Inside the 4 mm aluminium cone of a lunar lander, this part holds the root of a steel arm that takes the side loads of a landing leg. Measured inward from the cone's outside, the part may start at 4.5 mm. The arm's 24.9 mm shank ends in a shoulder at 70.5 mm, followed by an M12 stud 25 mm long that takes a lock nut 14.4 mm high. The worst landing puts 9.4 kN across the arm, 134 mm outside the cone, with 3.3 kN of pull along it. Two 12 mm aluminium plates and the cone's wall join the part's outside and carry its load away. It works once, in vacuum, and eight are needed a year.

The arm acts as a lever, so the bore has to resist a moment rather than a pull. I give the shank its full 66 mm of depth in a 25 mm bore. About the bore's middle the moment is 9.4 kN × 171 mm = 1.6 kN m, which presses the bore's ends with about 95 MPa.

The part is turned from 6061-T6, which welds to the plates and the cone. The outside is 45 mm, which leaves a 10 mm wall to weld against. The floor is 8 mm thick with a 13.5 mm hole for the stud. The shoulder pulls down on it, and 17 mm of stud remains for the 14.4 mm nut. A small chamfer at the mouth lets the shank in. Bore and stud hole share one axis, so turning suits the whole shape.

The part in build123d (millimetres):

```python
"""Knee socket. z = 0 is its mouth, 4.5 mm inside the cone's outside; the part runs inward along -z."""

import math
from build123d import *

CLEAR = {3: 3.4, 4: 4.5, 5: 5.5, 6: 6.6, 8: 9, 10: 10.5, 12: 13.5}
POCKET_R = 7
OUTRIGGER_D = 25
KNEE_SOCKET = (45, 74)
KNEE_DEPTH = 66


def round_corners(sketch, points, radius):
    fillet([v for v in sketch.vertices() if any(math.dist((v.X, v.Y), p) < 0.05 for p in points)], radius)


def outline(points, plane=Plane.XY, rounded=(), radius=POCKET_R):
    with BuildSketch() as sketch:
        add(Face(Wire.make_polygon(points if area(points) > 0 else points[::-1])))
        if rounded:
            round_corners(sketch, rounded, radius)
    return plane * sketch.sketch


def half_section(points):
    """Radius and height, to be revolved about z."""
    return outline(points, Plane.XZ)


def area(points):
    return sum(a[0] * b[1] - a[1] * b[0] for a, b in zip(points, [*points[1:], points[0]])) / 2


outside, long, bore = KNEE_SOCKET[0] / 2, KNEE_SOCKET[1], OUTRIGGER_D / 2
with BuildPart() as part:
    revolve(half_section([(bore + 0.5, 0), (outside, 0), (outside, -long), (CLEAR[12] / 2, -long), (CLEAR[12] / 2, -KNEE_DEPTH), (bore, -KNEE_DEPTH), (bore, -0.5)]), Axis.Z)

result = part.part
```
